- Two of these rods guide each lifting cage of a wafer robot, and also tie the cage's bottom plate to its top disc. 240 a year.
- Datum: the bottom plate's upper face.
- The disc's underside lies 122 mm above it. Both plates are 6 mm thick. Two posts share the spacing, and the disc must stay parallel to the plate.
- Each rod runs in two fixed ball bushes of 10 mm bore and 29 mm length, with centres 41 mm apart. The lower bush's centre is 34.5 mm up the rod with the cage down, and 19.5 mm with it raised.
- A spring of 13.9 mm inside diameter stands round the rod above the bushes.
- Main load: a hand presses 25 N on the arm, 318 mm out. Two rods share the 8 N m, which puts 98 N on each bush.
- Clean air, 18 to 28 °C; the bushes are greased.

Balls run directly on this rod under 98 N a bush, and would groove a soft surface. I use hardened and ground 10 mm shafting as it is sold. Only the ends need work: they are faced to 122 mm and tapped.

The length matters because the rods also space the plates. They have to match the posts, or the disc and the arm on it would tilt.

Each end has an M6 thread, 15 mm deep, in the softer core. It leaves a 2 mm wall, where an M8 would leave 1 mm. Screws through the plates then clamp the rod by its end faces, and nothing stands out into the spring or the bushes.

Bending is light. Each rod takes 4,000 N mm. Taken as pinned, its ends hold that with 4,000 / 122 = 33 N. With the cage raised, the upper bush is 61.5 mm from the disc, so the rod sees 33 x 61.5 = 2,000 N mm, or 2,000 / 98 mm³ = 20 MPa.

The part in FreeCAD (millimetres):

```python
"""Guide rod."""

import FreeCAD as App
import Part
from FreeCAD import Vector

CHAMFER = 0.3  # on turned corners
GUIDE_D = 10
COLUMN_TAPPED = 15
SLAB = 6
CAGE_Z = 106
CAGE_TOP = CAGE_Z + SLAB
DISC_Z = 234
COLUMN_LENGTH = DISC_Z - CAGE_TOP

d = GUIDE_D
length = COLUMN_LENGTH
tapped = COLUMN_TAPPED

bar = Part.makeCylinder(d / 2, length)
bar = bar.makeChamfer(CHAMFER, [e for e in bar.Edges if isinstance(e.Curve, Part.Circle)])
for z in (length - tapped, 0):
    bar = bar.cut(Part.makeCylinder(6 / 2, tapped, Vector(0, 0, z)))

result = bar
Part.show(result)
```
